This flat part is the backbone of a small racing quadcopter: it carries four motors, the electronics and a 45 g battery strapped beneath by a 12 mm strap. From its centre, with y to the rear, the motors stand at (±36, ±41.5) mm, each held by three M1.6 screws on an 8.5 mm circle, 45° off the arm's line, with the position nearest the centreline unused; a shaft end with a 3 mm clip spins below each motor, down to 1.4 mm under its foot. M2 screws rise at (±9.5, -12.7) and (±7.2, 17.5) for posts, and on a 20 mm square centred at (0, 2.8) for circuit boards; their heads stand up to 2 mm under the plate. At either end a 1.5 mm brace under the plate joins the two motors, held by each one's screw nearest the nose or tail, and an M1.6 press nut for a 2.5 mm hole sits at the centre. Every motor pulls up with 1.7 N, crashes are daily, and low mass matters. We need 1,500 a year from a workshop that doesn't work carbon laminate.

Thrust is a small load here, so crashes and mass settle the section. I choose 2 mm aluminium 7075-T6, about as stiff as the carbon laminate the shop can't work. The arms widen from about 5.3 mm near the motor to 6.2 mm at the root. Full thrust stresses the root to 1.7 x 33 / (6.2 x 2² / 6) = 14 MPa, and it takes some 60 N at the motor to bend an arm for good.

The plate is routed and drilled from sheet, then anodised. The strap slots are 2.2 mm wide and the windows have 1.2 mm corners, so a 2 mm cutter can do all the routing. Towards nose and tail the arm roots have 2.5 mm radii, to spread the stress where the arms join the body.

A 4.7 mm hole under each motor leaves 0.85 mm round the spinning clip, and the plate's thickness shields it from the ground. Two 14.2 mm slots take the strap, and windows fore and aft of them remove metal that carries little.

The bare plate wouldn't protect the battery from the M2 screw heads, which stand up to 2 mm under it: a crash could press them into the soft cells and start a fire. So I have a 3 mm pad of solid rubber, about 70 Shore A, glued to the underside. It is 22 mm wide, runs from y = -17 to 21 mm, and is cut out round the heads and the strap slots, so that the battery rests 1 mm clear of the steel. With a modulus of 5.5 N/mm² and some 500 mm² backed by metal, it takes about 5.5 x 500 / 3 = 920 N, some 2,100 times the battery's weight, to squash the pad by that 1 mm. It adds some 2 g, but foam would squash by more than that 1 mm in a crash.

CAD program (FreeCAD, mm):

```python
"""Frame plate. A 3 mm rubber pad, glued underneath, keeps the battery off the screw heads."""

from math import hypot, sin, sqrt, tan
import FreeCAD as App
import Part
from FreeCAD import Vector

M2_CLEAR = 2.2
M16_CLEAR = 1.7
MOTOR_X, MOTOR_Y = 36, 41.5
ROTORS = {"front left": (1, -1, 1, 2, 90), "front right": (-1, -1, -1, -7, 70), "rear right": (-1, 1, 1, -2, 90), "rear left": (1, 1, -1, -3, 25)}
CORNERS = [rotor[:2] for rotor in ROTORS.values()]
ARM_L = hypot(MOTOR_X, MOTOR_Y)
FRAME_T = 2
FRONT_POST, REAR_POST = (9.5, -12.7), (7.2, 17.5)  # a USB plug passes between the rear pair
POSTS = [(side * x, y) for x, y in (FRONT_POST, REAR_POST) for side in (1, -1)]
STACK_Y, STACK_PITCH = 2.8, 20  # the 20 x 20 mm pattern of flight stacks
STACK_HOLES = [(side * STACK_PITCH / 2, end * STACK_PITCH / 2) for side, end in CORNERS]
FOOT_PCD = 8.5  # foot of an 1103 motor: four M1.6
FOOT = FOOT_PCD / 2 / sqrt(2)
SIDE_SCREWS, BRACE_SCREW = [(-FOOT, FOOT), (FOOT, FOOT)], (FOOT, -FOOT)
ARM_SIDE, ARM_ROOT = 2.9, 3.4
ARM_END = [(-3.5, -2.2, 10), (3.2, -5, 2.5), (10, -2.3, 10), (13.5, 0, 0.6), (10, 2.3, 10), (3.2, 5, 2.5), (0, 4, 4), (-3.7, 5.2, 1.5), (-5.9, ARM_SIDE, 3)]
NOSE = [(0, -26.5, 10), (4, -25.6, 2.5)]
FRONT_ROOT_U, REAR_ROOT_U, ROOT_R = -35.5, -33.5, 2.5
WAIST, WAIST_R = (11.1, 8.4), 15
TAIL = [(4.3, 22.4, 2.5), (3.5, 28.9, 2.2)]
CLIP_HOLE_D, TIP_HOLE_D, TIP_HOLE_U = 4.7, 3.2, 7.5
STRAP_SLOT, STRAP_SLOT_X = (14.2, 2.2), 4.4
FRONT_WINDOW = [(0, -15.2, 2), (3, -17.2, 1.2), (5.7, -16.4, 1.2), (5.7, -12.4, 1.2), (0, -8.8, 1.2)]
REAR_WINDOW = [(0, 8.7, 1.2), (4.7, 12.2, 1.2), (4.7, 16.2, 1.2)]
NOSE_HOLE_D, NOSE_HOLE_Y = 4.2, -22.5
TAIL_SLOT, TAIL_SLOT_Y = (6.4, 3), 24.2
SPARE_HOLES = [(0, -18.4, M2_CLEAR), (0, 18.5, M2_CLEAR), (5.9, -10.7, M16_CLEAR), (-5.9, -10.7, M16_CLEAR)]
INSERT_D = 2.5


def rounded(corners):
    """A face through corners (x, y, radius), each rounded by its radius."""
    points, turns = [Vector(x, y, 0) for x, y, _ in corners], []
    for k, (_, _, radius) in enumerate(corners):
        back, ahead = ((points[(k + step) % len(points)] - points[k]).normalize() for step in (-1, 1))
        half_angle = back.getAngle(ahead) / 2
        reach = radius / tan(half_angle)
        middle = points[k] + (back + ahead).normalize() * (radius / sin(half_angle) - radius)
        turns.append((points[k] + back * reach, middle, points[k] + ahead * reach))
    edges = []
    for (start, middle, end), following in zip(turns, turns[1:] + turns[:1]):
        edges.append(Part.Arc(start, middle, end).toShape())
        edges.append(Part.LineSegment(end, following[0]).toShape())
    return Part.Face(Part.Wire(edges))


def slot(length, width, x, y):
    """A face of a round-ended slot along Y, centred on (x, y)."""
    r, h = width / 2, (length - width) / 2
    a, b = Vector(x + r, y - h, 0), Vector(x + r, y + h, 0)
    c, d = Vector(x - r, y + h, 0), Vector(x - r, y - h, 0)
    return Part.Face(Part.Wire([
        Part.LineSegment(a, b).toShape(),
        Part.Arc(b, Vector(x, y + length / 2, 0), c).toShape(),
        Part.LineSegment(c, d).toShape(),
        Part.Arc(d, Vector(x, y - length / 2, 0), a).toShape(),
    ]))


def both_sides(half):
    """The corners of a left half, front to rear, and their mirror images."""
    return half + [(-x, y, radius) for x, y, radius in reversed(half) if x]


def on_arm(side, end, u, v):
    """Where the point (u, v) of an arm lies in plan."""
    across, along = MOTOR_X / ARM_L, MOTOR_Y / ARM_L
    return side * (MOTOR_X + u * across + v * along), end * (MOTOR_Y + u * along - v * across)


front_arm = [(*on_arm(1, -1, u, v), r) for u, v, r in [(FRONT_ROOT_U, -ARM_ROOT, ROOT_R), *ARM_END]]
rear_arm = [(*on_arm(1, 1, u, v), r) for u, v, r in [*reversed(ARM_END), (REAR_ROOT_U, -ARM_ROOT, ROOT_R)]]
waist = [(WAIST[0], end * WAIST[1], WAIST_R) for end in (-1, 1)]
up = Vector(0, 0, FRAME_T)
plate = rounded(both_sides(NOSE + front_arm + waist + rear_arm + TAIL)).extrude(up)

openings = [rounded(both_sides(FRONT_WINDOW)), rounded(both_sides(REAR_WINDOW))]
openings += [slot(*STRAP_SLOT, side * STRAP_SLOT_X, 0) for side in (-1, 1)]  # for the battery strap
openings.append(slot(*TAIL_SLOT, 0, TAIL_SLOT_Y))

holes = []
for corner in CORNERS:
    holes.append((*on_arm(*corner, 0, 0), CLIP_HOLE_D))
    holes.append((*on_arm(*corner, TIP_HOLE_U, 0), TIP_HOLE_D))
    holes += [(*on_arm(*corner, *screw), M16_CLEAR) for screw in (*SIDE_SCREWS, BRACE_SCREW)]
holes += [(x, y, M2_CLEAR) for x, y in [*POSTS, *[(x, y + STACK_Y) for x, y in STACK_HOLES]]]
holes += [*SPARE_HOLES, (0, NOSE_HOLE_Y, NOSE_HOLE_D), (0, 0, INSERT_D)]

cutters = [face.extrude(up) for face in openings]
cutters += [Part.makeCylinder(d / 2, FRAME_T, Vector(x, y, 0)) for x, y, d in holes]

result = plate.cut(cutters)
Part.show(result)
```
